- Last gear and output shaft of a servo; 10,000 a year.
- Datum: own axis; z = 0 at the gear plate's underside.
- Bearings: 5 mm bore, z = −1.1 to 2.9; 6 mm bore, z = 16.5 to 20.
- Driving pinion: 10 teeth, module 0.5, 20 degrees, shift +0.4, at 10.75 mm centres, full teeth from z = 7.1 to 13.15. Ratio 3.3.
- Passing wheels leave a radius of 3.2 mm at z = 3.4 to 4.6 and 3.5 mm at z = 13.15 to 16.15. The case leaves 17.5 mm diameter for the gear.
- Horn: standard 25-tooth spline, 5.9 mm over tips, 5.35 mm at roots, engaging from z = 21.4 to 24. An M3 screw from above holds it; the horn has room for the shaft up to z = 24.6.
- A 4 × 2.5 mm magnet sits centred at the lower end, its free face at z = −4.5.
- Peak 4.41 N m; tooth force 570 N.

Gear, two journals and a spline on one slender shaft would waste much bar and need several cutting steps. At 10,000 a year, metal injection moulding in 16MnCr5 forms them together. The M3 thread is then tapped, the teeth case-hardened, and both journals ground in one holding to 4.99 and 5.99 mm.

The gear has 33 teeth on a 5.5 mm face and measures 17.1 mm over the tips. Pockets in both faces leave a 1.8 mm web and a rim of about 1.4 mm under the teeth, so the sections shrink more evenly in sintering. A 2.5 mm core runs through the shaft for the same reason and serves as the thread's pilot.

Shoulders of 5.9 and 6.6 mm pass the neighbouring wheels and leave 0.15 mm of float at each bearing. The weakest shaft section is the spline root over the M3 thread, at about 163 MPa in torsion. A shallow socket, 4.03 mm wide, centres the bonded magnet.

The model, in CadQuery:

```python
"""Output gear."""

from math import acos, cos, degrees, pi, radians, sin, tan
import cadquery as cq

STAGES = [(0.3, 9, 49, 1.2), (0.3, 13, 45, 1.4), (0.3, 11, 47, 3), (0.5, 10, 33, 5.5)]
PRESSURE_ANGLE = 20
SHIFTS = (0.4, 0.6, 0.4, 0.4)  # plus on pinions, minus on wheels; the second leaves a rim round the centre pin
TIP_SHIFT = 0.5              # beyond this a pinion's tips are turned back, or they would be pointed
BACKLASH = 0.02              # off each tooth's thickness
PRESS = 0.02
RUN = 0.04
BEARING_SLIP, GLUE_GAP = 0.01, 0.03  # journals in their bearings; bonded seats
FLOAT, END_FLOAT = 0.1, 0.15  # at the three thrust faces on the centre pin; at both ends of the second gear and the output
FACE_GAP = 0.55              # between gears that pass each other: 0.2 is left when both have floated
LEAD_IN = 0.3
BUSH_FLANGE_T = 0.25
DECK_Z, DECK_T = 0, 3        # the deck's underside is also the motor's face
DECK_TOP = DECK_Z + DECK_T
PAD_TOP = DECK_TOP + 0.3     # the first gear's thrust face
FIRST_Z = PAD_TOP + FLOAT
SECOND_Z = FIRST_Z + STAGES[0][3] + FACE_GAP
THIRD_Z = SECOND_Z + STAGES[1][3] + FACE_GAP  # also the output gear's underside
THIRD_WHEEL_Z = THIRD_Z + STAGES[3][3] + FACE_GAP
THIRD_TOP = THIRD_WHEEL_Z + STAGES[2][3]
UPPER_BOSS_Z = THIRD_TOP + FLOAT + BUSH_FLANGE_T  # where the top cover's bosses and the upper bearing end
LOWER_BEARING_TOP = DECK_TOP - FLOAT
SHAFT_END, MAGNET_Z = -2.5, -4.5  # a shallow socket centres the magnet, whose face is 1 over the encoder
UPPER_BEARING = (6, 13, 3.5)
LOWER_BEARING = (5, 13, 4)
MAGNET_D, MAGNET_L = 4, 2.5
SPLINE_TEETH = 25
SPLINE_D = 5.9
SPLINE_ROOT_D = 5.35
JOURNAL_TOP, SPLINE_Z, SHAFT_TOP = 20, 21.3, 24.6
SHAFT_CORE_D, SHAFT_THREAD_DEPTH = 2.5, 5.8  # cored through, and tapped M3
UPPER_SHOULDER_D, LOWER_SHOULDER_D = 6.6, 5.9  # as large as the third and the first wheel let pass
GEAR_RIM_BORE, GEAR_HUB_D, GEAR_WEB_T = 12, 7, 1.8  # the output gear is cored from both faces
at = lambda r, a: (r * cos(radians(a)), r * sin(radians(a)))
level = lambda z: cq.Workplane("XY", origin=(0, 0, z))


def tip_d(module, teeth, shift):
    return module * (teeth + 2 + 2 * min(shift, TIP_SHIFT))


def root_d(module, teeth, shift):
    return module * (teeth - 2.5 + 2 * shift)


def flank(module, teeth, shift, tip, root, thinner):
    """One involute flank from root to tip, as (radius, degrees from the tooth's middle)."""
    alpha, pitch_r = radians(PRESSURE_ANGLE), module * teeth / 2
    base_r, involute = pitch_r * cos(alpha), lambda a: tan(a) - a
    half = (module * (pi / 2 + 2 * shift * tan(alpha)) - thinner) / (2 * pitch_r) + involute(alpha)
    start = max(base_r, root / 2 + 0.05 * module)
    radii = [start + (tip / 2 - start) * k / 4 for k in range(5)]
    return [(r, degrees(half - involute(acos(min(base_r / r, 1))))) for r in radii]


def gear_sketch(z, module, teeth, shift):
    """A spur gear's outline at height z, with a tooth on +X; each involute is drawn as two arcs."""
    tip, root = tip_d(module, teeth, shift), root_d(module, teeth, shift)
    side, step = flank(module, teeth, shift, tip, root, BACKLASH), 360 / teeth
    foot_r, foot = side[0]
    outline = level(z).moveTo(*at(foot_r, -foot))
    for middle in (k * step for k in range(teeth)):
        rise, fall = [at(r, middle - a) for r, a in side], [at(r, middle + a) for r, a in side[::-1]]
        outline = (
            outline
            .threePointArc(rise[1], rise[2])
            .threePointArc(rise[3], rise[4])
            .threePointArc(at(tip / 2, middle), fall[0])
            .threePointArc(fall[1], fall[2])
            .threePointArc(fall[3], fall[4])
            .threePointArc(at(root / 2, middle + step / 2), at(foot_r, middle + step - foot))
        )
    return outline.close()


def wheel_of(gear):
    """Module, teeth and shift of the wheel of a compound gear (1 to 3) or of the output (4)."""
    return STAGES[gear - 1][0], STAGES[gear - 1][2], -SHIFTS[gear - 1]


def spline_sketch(z):
    """The 25T servo spline: straight serrations with a land at tip and root."""
    step = 360 / SPLINE_TEETH
    tooth = ((SPLINE_ROOT_D, -0.4), (SPLINE_D, -0.1), (SPLINE_D, 0.1), (SPLINE_ROOT_D, 0.4))
    return level(z).polyline([at(d / 2, (k + share) * step) for k in range(SPLINE_TEETH) for d, share in tooth]).close()


def turned(*points):
    """A round piece, from the (diameter, height) points of half its section."""
    return cq.Workplane("XZ").polyline([(d / 2, z) for d, z in points]).close().revolve(360, (0, 0, 0), (0, 1, 0))


UPPER_JOURNAL_D, LOWER_JOURNAL_D = UPPER_BEARING[0] - BEARING_SLIP, LOWER_BEARING[0] - BEARING_SLIP
UPPER_SHOULDER_Z, LOWER_SHOULDER_Z = UPPER_BOSS_Z - END_FLOAT, LOWER_BEARING_TOP + END_FLOAT
stock = 0
thread_d = 3

gear_top, pocket = THIRD_Z + STAGES[3][3], (STAGES[3][3] - GEAR_WEB_T) / 2
upper, lower, blank = UPPER_JOURNAL_D + 2 * stock, LOWER_JOURNAL_D + 2 * stock, UPPER_BEARING[0]

spline = spline_sketch(SPLINE_Z).extrude(SHAFT_TOP - SPLINE_Z).intersect(
    turned((0, SPLINE_Z), (blank, SPLINE_Z), (blank, SHAFT_TOP - 0.4), (blank - 0.8, SHAFT_TOP), (0, SHAFT_TOP))
)
upper_shaft = turned(
    (0, gear_top), (UPPER_SHOULDER_D + RUN, gear_top), (UPPER_SHOULDER_D, UPPER_SHOULDER_Z), (upper, UPPER_SHOULDER_Z),
    (upper, JOURNAL_TOP), (SPLINE_D + RUN, JOURNAL_TOP + LEAD_IN), (SPLINE_D + PRESS, SPLINE_Z), (0, SPLINE_Z),
)
lower_shaft = turned(
    (0, THIRD_Z), (LOWER_SHOULDER_D + RUN, THIRD_Z), (LOWER_SHOULDER_D, LOWER_SHOULDER_Z), (lower, LOWER_SHOULDER_Z),
    (lower, SHAFT_END + 0.2 + stock), (LOWER_JOURNAL_D - 0.4, SHAFT_END), (0, SHAFT_END),
)
gear = (
    gear_sketch(THIRD_Z, *wheel_of(4)).extrude(STAGES[3][3])
    .union(upper_shaft)
    .union(lower_shaft)
    .union(spline)
)
for face, inward in ((THIRD_Z, pocket), (gear_top, -pocket)):
    gear = gear.cut(turned(
        (GEAR_HUB_D, face), (GEAR_RIM_BORE, face),
        (GEAR_RIM_BORE - 2 * LEAD_IN, face + inward), (GEAR_HUB_D + 2 * LEAD_IN, face + inward),
    ))

# The magnet's socket, the core, and M3 for the horn's screw
gear = (
    gear
    .cut(level(SHAFT_END).circle((MAGNET_D + GLUE_GAP) / 2).extrude(MAGNET_Z + MAGNET_L - SHAFT_END))
    .faces(">Z").workplane(origin=(0, 0, SHAFT_TOP)).hole(SHAFT_CORE_D)
    .faces(">Z").workplane(origin=(0, 0, SHAFT_TOP)).hole(thread_d, SHAFT_THREAD_DEPTH)
)

result = gear
```
